Job: carry a side brush's bristle disc on its spindle, and keep hair and spray away from the bearing above. The robot has two side brushes, so 1,200 a year.

Heights are above the floor, on the brush's axis. The spindle is 6 mm with a flat 2.5 mm from the axis. It ends at 28.3 and has an M3 thread in its end. The lower bearing's inner ring, 8.2 mm across, has its underside at 34; the seal round it lies 0.3 mm higher. Around it a fixed cup, 18 mm in diameter with an 11 mm mouth, comes down to 32.6; the gear case above has its underside at 42.

The bristle disc lies against height 28. It has a centre hole for an M3 screw and two 3.1 mm holes, 10 mm either side of the axis. The disc's solid middle is 33 mm across. Speed is 100 rpm, and a jam can bring 0.5 N m. Everything here gets wet.

A jam decides the material. The spindle's flat is only 3.3 mm wide and engages over 5.7 mm, so 0.5 N m presses on half of it with roughly 60 MPa. ABS would yield there; glass-filled nylon holds.

I mould the hub as an upturned-edge cup, 34 mm across, with a 2.5 mm floor. A central boss rises to the bearing's inner ring, so the M3 screw clamps disc, hub and ring together. The rim goes up to 41.5, half a millimetre under the gear case, and surrounds the fixed cup. Hair has to climb over that rim, or slip in by a drain notch, and then pass the 0.7 mm between boss and fixed cup before it can reach the bearing. The notches are there for water: a closed cup keeps the spray that gets in over the rim, and about 2 mL, 3.5 mm deep, reaches the bearing. So the floor has two notches, 5 mm wide and right through its 2.5 mm, at right angles to the pegs, from 12 mm off the axis out under the rim to the edge. Water falls through them onto the disc and runs off its edge.

Two 3 mm pegs under the floor drive the disc. Each takes 25 N in a jam, 3.5 MPa in shear, so the screw needn't carry torque by friction. Rim and boss taper slightly, the notches open downward, and the part leaves a plain two-part mould.

The model, in CadQuery:

```python
"""Brush hub."""

import math

import cadquery as cq

DOWN = (0, 0, -1)
HUB_D, HUB_BOTTOM, HUB_TOP = 34, 28, 41.5
SPINDLE_D = 6
SPINDLE_FLAT = 2.5
SMALL_BEARING_Z = (34, 39)
HUB_PEGS = (-10, 10)
NOTCH_WIDE, NOTCH_START = 5, 12  # drain notches; they start outside the pegs


def d_shape(plane, diameter, flat):
    """A round with a flat toward -y."""
    half = math.sqrt((diameter / 2) ** 2 - flat**2)
    return plane.moveTo(-half, -flat).threePointArc((0, diameter / 2), (half, -flat)).close()


r, floor = HUB_D / 2, HUB_BOTTOM + 2.5
bottom = cq.Workplane("XY", origin=(0, 0, HUB_BOTTOM))

hub = (
    cq.Workplane("XZ")
    .polyline([
        (0, HUB_BOTTOM),
        (r - 0.3, HUB_BOTTOM),
        (r, HUB_TOP),
        (r - 2, HUB_TOP),
        (r - 2.3, floor),
        (4.9, floor),
        (4.8, SMALL_BEARING_Z[0]),
        (0, SMALL_BEARING_Z[0]),
    ])
    .close()
    .revolve(360, (0, 0), (0, 1))
    .faces("<Z")
    .edges()
    .fillet(1)
)
hub = hub.cut(d_shape(bottom, SPINDLE_D + 0.1, SPINDLE_FLAT + 0.05).extrude(10))

for x in HUB_PEGS:
    peg = cq.Solid.makeCone(3 / 2, 2.8 / 2, 2.5, cq.Vector(x, 0, HUB_BOTTOM), cq.Vector(*DOWN))
    hub = hub.union(cq.Workplane(obj=peg))

# water leaves through the floor and out under the rim
notches = (
    bottom.rarray(1, r + NOTCH_START, 1, 2)
    .rect(NOTCH_WIDE, r - NOTCH_START)
    .extrude(floor - HUB_BOTTOM)
)
hub = hub.cut(notches)

result = hub
```
